We need the front body of a handheld fan: a ring round the air outlet, plus the front half of the handle.

Datum: fan axis; z forward from the handle's parting plane; y up; mm.
- Rear body: Ø90 ring, meeting at z 10.5, with a locating lip Ø86.2 and 1.2 high, broken at the screws; over the neck, ring and lip leave a gap 27.3 wide. Oval neck 41 × 32 (arcs R80/R45, corners R12), y −43.5 to −65.5; stem 1.55 smaller all round at the neck, narrowing 0.6° a side, to −119.5. Its 2 × 8 screws come from behind at radius 41.6 (25, 155, 215, 325°), (±9.2, −46.4) and (±11.3, −84), with 2.4 under their heads, up to z 10.5, −3.3 and 5.2. On the handle's seam a lip 1.2 high and 0.85 thick follows the inner side of the wall, round the stem and up the neck's left side.
- Sleeve: pushed up over the stem to y −65.5, flush with the neck; 1.4 thick, narrowing with the stem, 0.15 clear all round.
- Grille: Ø76.4 ring, z 12 to 17. Four tabs 5.2 wide at 45° and every 90° on, with barbs to radius 39.1 that hold at z 3. It is pushed back with 30 N.
- Button: Ø10 at y −56, flange Ø12.8 with its front at z 13.2.
- Cell: Ø14.5, axis z −1.8, pressed forward by foam.
- USB socket: right side, y −58, z 0.

200,000 a year, used dry.

It is an ABS moulding drawn along the fan's axis, with 1.8 mm handle walls.

The ring would be a thick lump if solid, so a channel cores it from behind to z 16.2. Four bosses bridge the channel for the screws. Their pilots are 1.6 mm wide and 6.2 mm deep, which leaves 0.6 mm beyond each screw's tip.

A ledge 1.2 mm thick backs the grille's ring and takes the 30 N all round. At each tab the ledge is notched, and a short wall behind it ends at z 3, where the barb catches. The notches also stop the grille turning.

The button's hole is 11 mm, so the cap has 0.5 mm all round and the flange cannot pass. Its mouth is rounded for the thumb.

Two ribs in the stem are cut to the cell's own curve, and the foam presses the cell into them. Half of the USB opening, 8.8 × 3.8 mm, lies on the seam, so it needs no slide.

The model, in FreeCAD:

```python
"""Front shell."""

from math import acos, atan2, cos, hypot, radians, sin, tan

import FreeCAD as App
import Part
from FreeCAD import Vector

WALL, THIN = 1.8, 1.4  # shells; sleeve and the cell's ribs
LEAST_DRAFT = 0.6
PLAY = 0.15
HEAD_R, BORE_R = 45, 38.4
RING_FRONT = 18
HEAD_SEAM = 10.5
RING_ROUND, BORE_ROUND = 3.4, 1.3
RING_IN_R = 43.4
CHANNEL_R = 39.9
CHANNEL_TOP = 16.2
LEDGE_Z, LEDGE_T, HOOK_Z = 12, 1.2, 3  # seat and catches of the grille
HEAD_SCREW_R, HEAD_SCREW_ANGLES = 41.6, (25, 155, 215, 325)
THROAT_W = 27
GRILLE_IN_R = 36.6
TABS = 4
TAB_START = 45
TAB_ANGLE = 8
TAB_LEAN = 0.1
HANDLE_W, HANDLE_D, FACE_R, SIDE_R, CORNER_R = 41, 32, 80, 45, 12
NECK_TOP, NECK_R, SHOULDER = -43.5, 8.5, -65.5
STEM_END, STEP = -119.5, THIN + PLAY
CRUSH_X, CRUSH_Y, CRUSH_W, CRUSH_L, CRUSH = 13, (-70, -113), 0.6, 5, 0.05  # ribs on the stem
LIP_H, LIP_T = 1.2, 0.85
NECK_SCREW_X = 9.2
NECK_SCREW_Y = -46.4
NECK_BOSS_Z = -3.3
STEM_SCREW_X, STEM_SCREW_Y, STEM_BOSS_Z = 11.3, -84, 5.2
BUTTON_Y = -56
BUTTON_D = 10
BUTTON_PLAY = 0.5
FLANGE_Z = 12.2
USB_Y, USB_W, USB_H = -2, 8.8, 3.8  # opening for a USB 2.0 Micro-B receptacle
CELL_D, CELL_L, CELL_Y, CELL_Z = 14.5, 52, STEM_END + WALL + 0.6, -1.8  # protected 14500
CRADLE_Y = (-72, -110)
SCREW_L = 8
PILOT_D = 1.6
BOSS_D = 4.4
GRIP, TIP_ROOM = 2.4, 0.6  # under the heads that close the shells; beyond each tip
HEAD_SCREWS = [(HEAD_SCREW_R * cos(radians(a)), HEAD_SCREW_R * sin(radians(a))) for a in HEAD_SCREW_ANGLES]
STEM_SCREWS = [(side * STEM_SCREW_X, STEM_SCREW_Y) for side in (-1, 1)]
NECK_SCREWS = [(side * NECK_SCREW_X, NECK_SCREW_Y) for side in (-1, 1)]


def lean(height, angle=LEAST_DRAFT):
    """How far a drafted wall leans over its height."""
    return abs(height) * tan(radians(angle))


def about_z(solid, angle):
    """The solid turned about Z."""
    return solid.rotated(Vector(0, 0, 0), Vector(0, 0, 1), angle)


def polygon(corners):
    """A flat face with these corners."""
    return Part.Face(Part.makePolygon(corners + corners[:1]))


def turned(points, rounds=None, angle=None):
    """A ring about Z, or a sector of it on X, from (radius, z) corners; rounds gives the radius at a corner's number."""
    profile = polygon([Vector(r, 0, z) for r, z in points])
    ring = profile.revolve(Vector(0, 0, 0), Vector(0, 0, 1), angle or 360)
    for corner, radius in (rounds or {}).items():
        r, z = points[corner]
        edges = [
            e for e in ring.Edges
            if isinstance(e.Curve, Part.Circle)
            and abs(e.Curve.Radius - r) < 0.01
            and abs(e.Curve.Center.z - z) < 0.01
        ]
        ring = ring.makeFillet(radius, edges)
    return about_z(ring, -angle / 2) if angle else ring


def post(d, root, tip):
    """A drafted boss or core pin along Z, d across at its tip."""
    return turned([(0, root), (d / 2 + lean(tip - root), root), (d / 2, tip), (0, tip)])


def pilot(mouth, floor):
    """The drafted hole in which a screw cuts its thread."""
    return post(PILOT_D - 2 * lean(floor - mouth), mouth, floor)


def fin(width, thickness, root, tip):
    """A drafted rib along Z, of these sizes at its root."""
    w, t, slope = width / 2, thickness / 2, lean(tip - root)
    wedge = Part.makeWedge(-w, 0, -t, slope - t, slope - w, w, abs(tip - root), t, t - slope, w - slope)
    wedge = wedge.rotated(Vector(0, 0, 0), Vector(1, 0, 0), 90 if tip > root else -90)
    return wedge.translated(Vector(0, 0, root))


def ring_block(r0, r1, width, root, tip):
    """A drafted block that lies along X between two radii."""
    return fin(r1 - r0, width, root, tip).translated(Vector((r0 + r1) / 2, 0, 0))


def oval(grow, y):
    """The section of the handle at Y = y: four flat arcs with round corners."""
    # Centres of the flat arcs lie this far beyond the middle
    face_c, side_c = FACE_R - HANDLE_D / 2, SIDE_R - HANDLE_W / 2
    to_face, to_side, apart = FACE_R - CORNER_R, SIDE_R - CORNER_R, hypot(face_c, side_c)
    # Directions in which the face and side arcs meet the corner arc
    a = atan2(face_c, -side_c) - acos((to_face**2 + apart**2 - to_side**2) / (2 * to_face * apart))
    corner_x, corner_y = to_face * cos(a), to_face * sin(a) - face_c
    b = atan2(corner_y, corner_x + side_c)

    fx, fy = (FACE_R + grow) * cos(a), (FACE_R + grow) * sin(a) - face_c
    sx, sy = (SIDE_R + grow) * cos(b) - side_c, (SIDE_R + grow) * sin(b)
    mx = corner_x + (CORNER_R + grow) * cos((a + b) / 2)
    my = corner_y + (CORNER_R + grow) * sin((a + b) / 2)
    w, d = HANDLE_W / 2 + grow, HANDLE_D / 2 + grow
    # Ends and middles of the arcs by turns
    points = [
        Vector(x, y, z)
        for x, z in (
            (-fx, fy), (0, d), (fx, fy), (mx, my), (sx, sy), (w, 0), (sx, -sy), (mx, -my),
            (fx, -fy), (0, -d), (-fx, -fy), (-mx, -my), (-sx, -sy), (-w, 0), (-sx, sy), (-mx, my),
            (-fx, fy),
        )
    ]
    return Part.Wire([Part.Arc(*points[i:i + 3]).toShape() for i in range(0, 16, 2)])


def oval_bar(grow, top, length, taper=0):
    """A length of the handle that hangs from Y = top; its end has draft toward both halves."""
    if taper:
        tip = oval(grow - lean(length + 1, taper), top - length - 1)
        bar = Part.makeLoft([oval(grow, top), tip], True, True)
    else:
        bar = Part.Face(oval(grow, top)).extrude(Vector(0, -length - 1, 0))
    end, z = top - length, HANDLE_D
    outline = [(end, 0), (end + lean(z), z), (top + 1, z), (top + 1, -z), (end + lean(z), -z)]
    room = polygon([Vector(-HANDLE_W, y, h) for y, h in outline]).extrude(Vector(2 * HANDLE_W, 0, 0))
    return bar.common(room)


def stem(inset):
    """The part of the handle that stands in the sleeve, inset from its outside."""
    top = SHOULDER + 3
    return oval_bar(lean(3) - STEP - inset, top, top - STEM_END - inset, LEAST_DRAFT)


def handle(inset=0):
    """Round-shouldered neck and the stepped stem under it, inset from their outside."""
    neck = oval_bar(-inset, NECK_TOP - inset, NECK_TOP - SHOULDER - 2 * inset)
    top = max(neck.Faces, key=lambda f: f.CenterOfMass.y)
    return neck.makeFillet(NECK_R - inset, top.Edges).fuse(stem(inset))


def half_handle():
    """The front half of the handle, with crush ribs on the corners of its stem that take up the sleeve's play."""
    ribs = Part.makeCompound([
        Part.makeBox(CRUSH_W, CRUSH_L, HANDLE_D,
                     Vector(side * CRUSH_X - CRUSH_W / 2, y - CRUSH_L / 2, -HANDLE_D / 2))
        for side in (-1, 1) for y in CRUSH_Y
    ]).common(stem(-PLAY - CRUSH))
    front = Part.makeBox(2 * HANDLE_W, -3 * STEM_END, HANDLE_D, Vector(-HANDLE_W, 1.5 * STEM_END, 0))
    return handle().fuse(ribs).common(front)


def throat(width, radius, start, end):
    """The bridge between neck and head, or the pocket in it: what lies outside the radius."""
    return fin(width, 8, start, end).translated(Vector(0, NECK_TOP, 0)).cut(post(2 * radius, end, start))


def neck_ties(root, tip):
    """Webs from the neck's screw bosses into the corners of the throat."""
    return [
        fin(5.6, 5, root, tip).translated(Vector(x + side * 0.8, y + 2.5, 0))
        for side, (x, y) in zip((-1, 1), NECK_SCREWS)
    ]


def seam_plate(inset, height):
    """The outline of the handle on the seam, inset from its outside, as a plate."""
    shoulder, end = SHOULDER + inset, STEM_END + inset
    stem_w = HANDLE_W / 2 - STEP - inset
    right = [
        (HANDLE_W / 2 - inset, NECK_TOP - inset),
        (HANDLE_W / 2 - inset, shoulder),
        (stem_w + lean(inset), shoulder),
        (stem_w - lean(SHOULDER - end), end),
    ]
    outline = right + [(-x, y) for x, y in reversed(right)]
    plate = polygon([Vector(x, y, 0) for x, y in outline]).extrude(Vector(0, 0, height))
    corners = [e for e in plate.Edges if e.BoundBox.ZLength > height / 2 and e.BoundBox.YMin > shoulder + 1]
    return plate.makeFillet(NECK_R - inset, corners)


def seam_lip(play=0):
    """The inner part of the wall of the stem and of the neck's left side, standing up from the seam, or with play its groove."""
    height = LIP_H + play
    neck = Part.makeBox(HANDLE_W, HANDLE_W, height, Vector(play - THROAT_W / 2 - 1, SHOULDER - 1 + play, 0))
    return seam_plate(WALL - LIP_T - play, height).cut(seam_plate(WALL + play, height)).cut(neck)


def usb_port():
    """The opening on the seam in the right side of the neck."""
    length = 2 * WALL + 2
    corner = Vector(HANDLE_W / 2 - length / 2, BUTTON_Y + USB_Y - USB_W / 2, -USB_H / 2)
    return Part.makeBox(length, USB_W, USB_H, corner)


def cell_room():
    """The bed of the cell in the cradle ribs."""
    return Part.makeCylinder(CELL_D / 2, CELL_L, Vector(0, CELL_Y, CELL_Z), Vector(0, 1, 0))


inner_end = LEDGE_Z - LEDGE_T
fittings = []
for x, y in STEM_SCREWS:
    fittings.append(post(BOSS_D, HANDLE_D / 2, STEM_BOSS_Z).translated(Vector(x, y, 0)))
for y in CRADLE_Y:
    rib = fin(CELL_D, THIN, HANDLE_D / 2, 2.5).translated(Vector(0, y, 0))
    fittings.append(rib.cut(cell_room()))
for x, y in NECK_SCREWS:
    # Turned so that the seam of the cone stays clear of the tie
    boss = about_z(post(BOSS_D, HANDLE_D / 2, NECK_BOSS_Z), -90)
    fittings.append(boss.translated(Vector(x, y, 0)))
fittings += neck_ties(HEAD_SEAM, 0)
fittings = fittings[0].multiFuse(fittings[1:]).common(
    handle(WALL / 2).fuse(throat(THROAT_W - WALL, RING_IN_R + WALL / 2, HEAD_SEAM - WALL / 2, NECK_BOSS_Z))
)

# Front half of the handle, with a tongue that closes the ring over the neck
shell = (
    half_handle()
    .fuse(throat(THROAT_W, RING_IN_R, HEAD_SEAM, 0))
    .cut(handle(WALL))
    .cut(throat(THROAT_W - 2 * WALL, RING_IN_R + WALL, 0, HEAD_SEAM - WALL))
    .cut(seam_lip(PLAY))
    .fuse(fittings)
)

# Ring, cored from behind, with a ledge for the grille
ring = turned(
    [(HEAD_R, HEAD_SEAM), (HEAD_R - 0.2, RING_FRONT), (BORE_R + 0.1, RING_FRONT), (BORE_R, LEDGE_Z),
     (GRILLE_IN_R + 0.4, LEDGE_Z), (GRILLE_IN_R + 0.4, inner_end), (CHANNEL_R, inner_end),
     (CHANNEL_R + 0.1, CHANNEL_TOP), (RING_IN_R - 0.1, CHANNEL_TOP), (RING_IN_R, HEAD_SEAM)],
    {1: RING_ROUND, 2: BORE_ROUND, 7: 1, 8: 1.6},
)
shell = shell.fuse(about_z(ring, HEAD_SCREW_ANGLES[0]))  # the channel's seam lies inside a screw boss
for a in HEAD_SCREW_ANGLES:  # screw bosses
    block = ring_block(CHANNEL_R - 0.4, RING_IN_R + 0.3, BOSS_D, CHANNEL_TOP + 0.2, HEAD_SEAM)
    shell = shell.fuse(about_z(block, a))

# A notch in the ledge and a catch wall for each tab of the grille
catch = turned([(BORE_R, LEDGE_Z), (BORE_R + TAB_LEAN, HOOK_Z), (CHANNEL_R - 0.2, HOOK_Z), (CHANNEL_R - 0.1, LEDGE_Z)],
               angle=TAB_ANGLE + 4)
notch_r = BORE_R + 0.6  # the notch runs into the catch, which fills it up again
notch = turned([(GRILLE_IN_R, LEDGE_Z), (GRILLE_IN_R, HOOK_Z), (notch_r, HOOK_Z), (notch_r, LEDGE_Z)],
               angle=TAB_ANGLE + 0.6)
for i in range(TABS):
    a = TAB_START + i * 360 / TABS
    shell = shell.cut(about_z(notch, a)).fuse(about_z(catch, a))

# Button hole with a rounded mouth
shell = shell.cut(post(BUTTON_D + 2 * BUTTON_PLAY, RING_FRONT, FLANGE_Z).translated(Vector(0, BUTTON_Y, 0)))
reach = BUTTON_D / 2 + BUTTON_PLAY + 1
around = App.BoundBox(-reach, BUTTON_Y - reach, HANDLE_D / 2 - 1, reach, BUTTON_Y + reach, RING_FRONT)
shell = shell.makeFillet(0.7, [e for e in shell.Edges if around.isInside(e.BoundBox)])

# Pilot holes and charging port
depth = SCREW_L - GRIP + TIP_ROOM
for places, mouth, floor in ((HEAD_SCREWS, HEAD_SEAM, HEAD_SEAM + depth), (NECK_SCREWS, NECK_BOSS_Z, HEAD_SEAM - WALL),
                             (STEM_SCREWS, STEM_BOSS_Z, STEM_BOSS_Z + depth)):
    for x, y in places:
        shell = shell.cut(pilot(mouth, floor).translated(Vector(x, y, 0)))
shell = shell.cut(usb_port())

result = shell.removeSplitter()
Part.show(result)
```
